A welding table's top is a 1.9 mm steel sheet that needs stiffening across its width, and this piece does that. Measured from the middle of the sheet's underside, the side skirts' inner faces are at ±258.1 mm, with a 2 mm inside bend radius; each skirt reaches 23.1 mm down and ends in an inward lip whose upper face is 21.2 mm down and whose edge is at ±246 mm. Rows of 16 mm holes at 50 mm pitch run 25 mm to either side, and clamp nuts need 20 mm clear around each axis. A lengthwise stiffener, 18 mm deep at its end, meets one face 25 mm off the middle. About 700 N reaches the piece, at worst all at mid length. The finished top goes through a zinc bath, and 6,000 pieces are needed a year.

A plain strip on edge gives depth where the hole rows leave little width. I laser cut it from 3.04 mm S235 and weld it to the sheet and skirts. Being open on both sides, it plates and drains.

It is 23 mm deep, just inside the skirt. Together with the 34 mm of sheet between the hole rows, its second moment of area is about 8,300 mm⁴. With 700 N at mid length, the stress is about 190 MPa, below the 235 MPa yield.

The strip is 515 mm long, but the lips leave only 492 mm to enter by. It goes in turned 20 degrees, where it spans about 485 mm, and then swings square. For that the ends are only 18 mm deep, rising to full depth over 50 mm, so they pass above the lips. Corners cut by 3 mm clear the bend radius. The strip's face stays 23.5 mm from the hole axes.

CAD program (FreeCAD, mm):

```python
"""Cross rib, drawn lying flat: y = 0 is the edge against the sheet's underside, and +Y points down in use."""

import FreeCAD as App
import Part
from FreeCAD import Vector

HEAVY_SHEET = 1.9  # 14 gauge: the table's top
WIDTH = 520
RIB_SHEET, RIB_DEPTH, RIB_TIP, RIB_RAKE, RIB_SNIPE = 3.04, 23, 18, 50, 3  # 11 gauge
RIB_GAP = 0.5
CROSS_RIB = round(WIDTH - 2 * HEAVY_SHEET - 2 * RIB_GAP)
length = CROSS_RIB

side = [
    (RIB_SNIPE - length / 2, 0),
    (length / 2 - RIB_SNIPE, 0),
    (length / 2, RIB_SNIPE),
    (length / 2, RIB_TIP),
    (length / 2 - RIB_RAKE, RIB_DEPTH),
    (RIB_RAKE - length / 2, RIB_DEPTH),
    (-length / 2, RIB_TIP),
    (-length / 2, RIB_SNIPE),
]
wire = Part.makePolygon([Vector(x, y, -RIB_SHEET / 2) for x, y in side + side[:1]])

result = Part.Face(wire).extrude(Vector(0, 0, RIB_SHEET))
Part.show(result)
```
